The outdoor fan of our cabinet cooler draws air through a rib-stiffened steel wall and blows it out round the impeller's rim, and its motor needs a carrier that reaches round the impeller. Fan: 1.11 kg, 2,500 rpm, impeller 190 mm. A compressor beside it shakes at 47.5 Hz; stay clear of both frequencies.

From the fan's axis and the wall's front face: the wall has M4 studs at x ±114.5, y ±22. The motor's seat is 77 mm in front and faces the wall. The motor has a 76 mm base, four M4 threads on a 58 mm circle at 45°, and a 27 mm spigot. Two lugs on the floor present M4 studs at x ±84, y -87.5, their faces also 77 mm in front. The impeller's mouth has a nominal gap of 1.75 mm round its inlet ring on the wall, and must never touch it.

The 5.7 mm cable leaves to the left and runs over the top to a plug at x 45, y 45; hold it off the impeller. Expect spray and -40 to 55 °C. Fan and carrier come out forwards together. We need 2,000 yearly.

A carrier 77 mm deep sways easily, and the fan excites it at 2,500 / 60 = 41.7 Hz. So this part is designed for stiffness.

It is a hat of 1.5 mm galvanised steel, laser-cut and bent. The legs stand 208 mm apart, 9 mm clear of the impeller on each side, and are only 64 mm wide, so most of the rim is free for air.

Two tails, 32 mm wide, run down from the web to the floor lugs and stop the legs from swaying. The web's edges are turned 13 mm, away from the motor, whose base overhangs them. I expect a first mode near 75 Hz, to be tested.

Close 4.2 mm holes in the left foot and a 27.2 mm spigot hole centre the fan. The right foot has slots, and the tails have 6.5 mm holes, 1.25 mm free round an M4 stud, so neither pulls the fan off centre. A pair of holes in the web and a hole in the upper edge hold the cable's ties.

The part in build123d (millimetres):

```python
"""Outer fan bracket."""

import math
from build123d import *

T = 1  # panels; every inside bend radius is one thickness
T_HEAVY = 1.5  # base, flange angles, fan brackets
RELIEF = 1  # at the ends of bends
M4_CLEAR = 4.5
M4_CLOSE = 4.2
PILOT_SLOT = 6
FLANGE_HOLE_D = 6.5
BULKHEAD_Y = 140
FAN_DEPTH = 65  # motor base to impeller mouth
FAN_BOLT_CIRCLE = 58
RING_H = 14
RING_LAP = 2
OUTER_FAN_Y = BULKHEAD_Y - RING_H + RING_LAP - FAN_DEPTH
BRACKET_W, BRACKET_FOOT, BRACKET_EDGE, BRACKET_PITCH = 64, 18, 7.5, 44
OUTER_BRACKET_SPAN = 208
OUTER_BRACKET_RIM = 13
RIM_SHORT = 6
TAIL_X, TAIL_W, TAIL_L = 84, 32, 95  # from the outer fan's axis; the impeller passes between the lugs that hold them
FAN_SPIGOT = 27
SPIGOT_PLAY = 0.2
OUTER_TIE = (-70, 24)
TIE_BAR = 10
OUTER_TIE_ANGLE = 90
RIM_TIE = (-15, 8.5)  # the cable's second tie, toward its plug: along the upper edge, and out from the motor's seat
RIGHT = (1, 0, 0)
AFT = (0, 1, 0)
UP = (0, 0, 1)


def at(x, y, z, way=UP):
    """A place whose own z points that way."""
    return Location(Plane((x, y, z), x_dir=AFT if way[0] else RIGHT, z_dir=way))


def corners(centre, wide, high):
    return [(centre[0] + i * wide / 2, centre[1] + k * high / 2) for i in (-1, 1) for k in (-1, 1)]


def on_circle(centre, d):
    """Four holes on a bolt circle, at 45 degrees."""
    return corners(centre, d / math.sqrt(2), d / math.sqrt(2))


def bracket_holes(centre, span):
    return corners(centre, span + 2 * (BRACKET_FOOT - BRACKET_EDGE), BRACKET_PITCH)


TAIL_HOLES = [(side * TAIL_X, BRACKET_EDGE - TAIL_L) for side in (-1, 1)]


def fold(plane, points, length, t=T):
    """A strip folded along these corners of one of its faces, with the metal on the left, length wide about the plane."""
    path = [Vector(*p) for p in points]
    ways = [(b - a).normalized() for a, b in zip(path, path[1:])]
    lefts = [Vector(-way.Y, way.X) for way in ways]
    other = [p + (a + b) * (t / (1 + a.dot(b))) for p, a, b in zip(path, lefts[:1] + lefts, lefts + lefts[-1:])]
    with BuildSketch(plane, mode=Mode.PRIVATE) as section:
        Polygon(*path, *other[::-1], align=None)
        for k in range(1, len(path) - 1):
            inside, outside = (other[k], path[k]) if ways[k - 1].cross(ways[k]).Z > 0 else (path[k], other[k])
            fillet(section.vertices().sort_by_distance(inside)[0], t)
            fillet(section.vertices().sort_by_distance(outside)[0], 2 * t)
    extrude(section.sketch, amount=length / 2, both=True)


def pierce(places, d, reach=5):
    with Locations(*places):
        Cylinder(d / 2, 2 * reach, mode=Mode.SUBTRACT)


def pilot_slots(places, wide, reach=5):
    """Short slots, each along its place's own x."""
    with BuildSketch(*places, mode=Mode.PRIVATE) as slots:
        SlotOverall(PILOT_SLOT, wide)
    extrude(slots.sketch, amount=reach, both=True, mode=Mode.SUBTRACT)


def fan_bracket(span, rise, tie, angle=0):
    """A hat, with its feet on z = 0 and the top of its web at rise. The left foot's close holes and the motor's spigot centre the fan."""
    half, web = span / 2, rise - T_HEAVY
    feet = [at(x, y, 0) for x, y in bracket_holes((0, 0), span)]
    fold(Plane.XZ, [(-half - BRACKET_FOOT, 0), (-half, 0), (-half, web), (half, web), (half, 0), (half + BRACKET_FOOT, 0)], BRACKET_W, T_HEAVY)
    pierce(feet[:2], M4_CLOSE)
    pilot_slots(feet[2:], M4_CLOSE)
    pierce([at(x, y, rise) for x, y in on_circle((0, 0), FAN_BOLT_CIRCLE)], M4_CLEAR)
    with Locations(Location((*tie, rise), (0, 0, angle))):
        pierce([Pos(0, side * TIE_BAR / 2) for side in (-1, 1)], M4_CLEAR)
    pierce([at(0, 0, rise)], FAN_SPIGOT + SPIGOT_PLAY)


RIM_EDGE = BRACKET_W / 2 + 2 * T_HEAVY + RELIEF


def bracket_rim(side, face, way, high, length):
    """Turns an edge of the web up or down; face: the height of the web's side that lies outside the bend."""
    edge = side * RIM_EDGE
    fold(Plane.YZ, [(side * BRACKET_W / 2, face), (edge, face), (edge, face + way * high)][::side * way], length, T_HEAVY)


web = BULKHEAD_Y - OUTER_FAN_Y
with BuildPart() as bracket:
    fan_bracket(OUTER_BRACKET_SPAN, web + T_HEAVY, OUTER_TIE, OUTER_TIE_ANGLE)
    bracket_rim(1, web, 1, OUTER_BRACKET_RIM, OUTER_BRACKET_SPAN - 2 * RIM_SHORT)
    bracket_rim(-1, web, 1, OUTER_BRACKET_RIM, 2 * TAIL_X - TAIL_W - 2 * T_HEAVY)
    pierce([at(RIM_TIE[0], RIM_EDGE, web + RIM_TIE[1], AFT)], M4_CLEAR)
    with BuildSketch(Plane.XY.offset(web)) as tails:  # bolted to the floor lugs, they stop the legs from swaying
        with Locations(*[(x, -TAIL_L) for x, _ in TAIL_HOLES]):
            Rectangle(TAIL_W, TAIL_L - BRACKET_W / 2, align=(Align.CENTER, Align.MIN))
        fillet(tails.vertices().group_by(Axis.Y)[0], BRACKET_EDGE)
        with Locations(*TAIL_HOLES):
            Circle(FLANGE_HOLE_D / 2, mode=Mode.SUBTRACT)
    extrude(amount=T_HEAVY)

result = bracket.part
```
